This last gear of a servo turns the robot's wheel with up to 0.54 N m at stall and at 45 rpm running free, and 200,000 are needed a year. Heights in mm run from the foot of its driving pinion: 10 teeth, module 0.65, 20°, shift 0.35, tip 8.32, on a parallel axis 11.4 away and reaching 5.35, where a 15.3 wheel on the same axis begins and runs to 9.05. Our gear turns on a fixed hollow post, 5.6 across at its top at 2.4 and widening downward by 0.5° a side, and in a 6.12 bushing from 10.2 to 12.7; ribs at the post's foot rise to -2.3, another wheel passes below at -2.4, and the walls leave 17.7 across. Above 13.9 it must fit a 25-tooth, 5.9 spline socket 3.5 deep with a 2.6 thread-forming screw, and let a 1.8 screwdriver through to a trimmer inside the post.

Wheel, shaft and spline are one acetal moulding, so no joint has to carry the 0.54 N m. At 11.4 mm centres, 24 teeth give a 16.96 mm wheel with nearly 0.4 mm to the walls. The tooth force is 0.54 N m / 7.33 mm = 74 N over a 5 mm face.

Both sides are recessed by 1.4 mm, leaving a 1.5 mm rim and a 2.2 mm web, so the rim shrinks evenly. A skirt reaches 1.9 mm below the wheel and lengthens the bearing on the post to 4.3 mm, still 0.4 mm above the ribs and 0.5 mm above the wheel that passes there. The pocket follows the post's taper with 0.12 mm of play.

The neighbouring 15.3 mm wheel limits the hub to 7 mm. It steps to 6 mm for the bushing, with 0.25 mm of end play at the shoulder. The screw's 2.1 mm hole is 7 mm deep and opens into a wider core below, which lets the blade through.

The part in FreeCAD (millimetres):

```python
"""Output gear. Wheel, journals and spline in one; the wheel's underside lies on z = 0."""

import FreeCAD as App
import Part
from FreeCAD import Vector
from math import acos, cos, degrees, pi, radians, sin, tan

DRAFT = 0.5
EDGE_R = 0.3
WALL = 1.2
ROOT_R = 0.4
PLATFORM_Z = 37
CASE_H = 39.5


class Teeth:
    """A ring of involute teeth. The flanks run from the tip circle down to the form circle, where a full round root joins them."""

    def __init__(self, count, module, pressure_angle, shift, tip_d, form_d, face):
        self.count = count
        self.module = module
        self.pressure_angle = pressure_angle
        self.shift = shift
        self.tip_d = tip_d
        self.form_d = form_d
        self.face = face

    @property
    def is_pinion(self):
        return self.count < 20


BACKLASH = 0.06  # taken off the wheels' teeth
WHEEL_1 = Teeth(53, 0.3, 20, -0.45, 16.22, 15.02, 0.9)
PINION_1 = Teeth(8, 0.4, 25, 0.5, 4.3, 2.78, 2.4)
OUTPUT_WHEEL = Teeth(24, 0.65, 20, 0.25, 16.96, 14.91, 5)
END_PLAY = 0.25
LEAD_IN = 0.3
BORE_CHAMFER = 0.15
RIM_T = 1.5
RIM_RECESS = 1.4
BOARD_T = 0.8
BOARD_Z = 2.5
MOTOR_L = 17
DECK_T = 1.5
THRUST_H = 0.5
JOURNAL_D, JOURNAL_BORE, JOURNAL_H = 5.6, 3.3, 6.2  # greased boss under the output gear: 1 MPa at 0.01 m/s in lasting use
SPLINE_TEETH, SPLINE_D, SPLINE_ROOT, SPLINE_L, SPLINE_LEAD, HORN_HOLE, HORN_HOLE_DEPTH = 25, 5.9, 5.4, 4, 0.5, 2.1, 7
SHAFT_D, HUB_D, SKIRT_D, SKIRT_H, RUNNING_PLAY = 6, 7, 9.2, 1.9, 0.12
TAPER = tan(radians(DRAFT))
MOTOR_Z = BOARD_Z + BOARD_T + MOTOR_L
DECK_Z = MOTOR_Z + DECK_T
GEAR_1_Z = DECK_Z + THRUST_H
GEAR_3_Z = GEAR_1_Z + WHEEL_1.face + PINION_1.face
CEILING = PLATFORM_Z - WALL


def polar(radius, angle, z=0):
    return Vector(radius * cos(angle), radius * sin(angle), z)


def base_radius(teeth):
    return teeth.module * teeth.count / 2 * cos(radians(teeth.pressure_angle))


def flank_slope(teeth, radius):
    """The flank's pressure angle at a radius; inside the base circle the flank is radial."""
    return acos(min(1, base_radius(teeth) / radius))


def half_tooth(teeth, radius):
    """Half the angle that a tooth spans at a radius."""
    alpha, slope, thinning = radians(teeth.pressure_angle), flank_slope(teeth, radius), 0 if teeth.is_pinion else BACKLASH
    return (pi / 2 + 2 * teeth.shift * tan(alpha) - thinning / teeth.module) / teeth.count + tan(alpha) - alpha - tan(slope) + slope


def root_radius(teeth):
    """The bottom of the round that is tangent to both flanks on the form circle."""
    form = teeth.form_d / 2
    slope, half_gap = flank_slope(teeth, form), pi / teeth.count - half_tooth(teeth, form)
    return form * (cos(slope) - sin(half_gap)) / cos(slope + half_gap)


def spline_edge(points):
    curve = Part.BSplineCurve()
    curve.interpolate(points)
    return curve.toShape()


def gear_face(teeth, mate_side):
    """Involute flanks and round roots. A pinion has a tooth toward its mate, which lies on +x (1) or -x (-1), and a wheel a gap."""
    pitch, form, tip = 2 * pi / teeth.count, teeth.form_d / 2, teeth.tip_d / 2
    flank = [(r, half_tooth(teeth, r)) for r in (form + (tip - form) * step for step in (0, 0.08, 0.18, 0.32, 0.5, 0.75, 1))]
    rising, falling = [polar(r, -half) for r, half in flank], [polar(r, half) for r, half in reversed(flank)]
    tooth = [
        spline_edge(rising),
        Part.Arc(rising[-1], Vector(tip, 0, 0), falling[0]).toShape(),
        spline_edge(falling),
        Part.Arc(falling[-1], polar(root_radius(teeth), pitch / 2), polar(form, pitch - flank[0][1])).toShape(),
    ]
    first = (0 if teeth.is_pinion else 0.5) + (0 if mate_side > 0 else teeth.count / 2)
    ring = [edge.rotated(Vector(0, 0, 0), Vector(0, 0, 1), degrees((first + k) * pitch)) for k in range(teeth.count) for edge in tooth]
    return Part.Face(Part.Wire(ring))


def cone(d, start, end, draft):
    """A round boss or core pin, d across at height start, that narrows toward height end."""
    height = abs(end - start)
    base, direction = Vector(0, 0, start), Vector(0, 0, 1 if end > start else -1)
    if draft == 0:
        return Part.makeCylinder(d / 2, height, base, direction)
    return Part.makeCone(d / 2, d / 2 - height * tan(radians(draft)), height, base, direction)


def edges_at(shape, z):
    return [edge for edge in shape.Edges if all(abs(vertex.Z - z) < 1e-4 for vertex in edge.Vertexes)]


def circles_at(shape, z, d):
    return [edge for edge in edges_at(shape, z) if isinstance(edge.Curve, Part.Circle) and abs(2 * edge.Curve.Radius - d) < 0.2]


thrust, shoulder, spline_z = DECK_Z + JOURNAL_H - GEAR_3_Z, CEILING - END_PLAY - GEAR_3_Z, CASE_H - GEAR_3_Z
top, rim_d, web = spline_z + SPLINE_L, 2 * (root_radius(OUTPUT_WHEEL) - RIM_T), OUTPUT_WHEEL.face - RIM_RECESS

gear = gear_face(OUTPUT_WHEEL, 1).extrude(Vector(0, 0, OUTPUT_WHEEL.face))
gear = gear.cut(cone(rim_d, OUTPUT_WHEEL.face, web, 5))
gear = gear.cut(cone(rim_d, 0, RIM_RECESS, 5))
gear = gear.fuse(cone(SKIRT_D, RIM_RECESS, -SKIRT_H, DRAFT))
gear = gear.fuse(cone(HUB_D, web, shoulder, DRAFT))
gear = gear.fuse(cone(SHAFT_D, shoulder, spline_z, 0)).removeSplitter()
gear = gear.makeFillet(ROOT_R, edges_at(gear, web) + edges_at(gear, RIM_RECESS))
gear = gear.makeFillet(BORE_CHAMFER, circles_at(gear, shoulder, SHAFT_D))

# Spline, with a plain, rounded lead-in at its end
step = 2 * pi / SPLINE_TEETH
flanks = ((SPLINE_ROOT, -0.4), (SPLINE_D, -0.12), (SPLINE_D, 0.12), (SPLINE_ROOT, 0.4))
points = [polar(d / 2, (k + part) * step, spline_z) for k in range(SPLINE_TEETH) for d, part in flanks]
spline = Part.Face(Part.makePolygon(points + points[:1])).extrude(Vector(0, 0, SPLINE_L - SPLINE_LEAD))
gear = gear.fuse(spline)
gear = gear.fuse(cone(SPLINE_ROOT - 0.05, top - SPLINE_LEAD, top, 10)).removeSplitter()
gear = gear.makeFillet(EDGE_R, edges_at(gear, top))
gear = gear.cut(cone(HORN_HOLE + 0.06, top, top - HORN_HOLE_DEPTH, DRAFT))
gear = gear.cut(cone(HORN_HOLE + 0.3, top, top - LEAD_IN, 45))

# Pocket that runs on the deck's journal; the core above it meets the horn screw's hole, so a 1.8 blade reaches the zero trimmer
gear = gear.cut(cone(JOURNAL_D + RUNNING_PLAY + 2 * TAPER * (thrust + SKIRT_H), -SKIRT_H, thrust, DRAFT))
gear = gear.cut(cone(JOURNAL_BORE, thrust, top - HORN_HOLE_DEPTH, 1))

result = gear.removeSplitter()
Part.show(result)
```
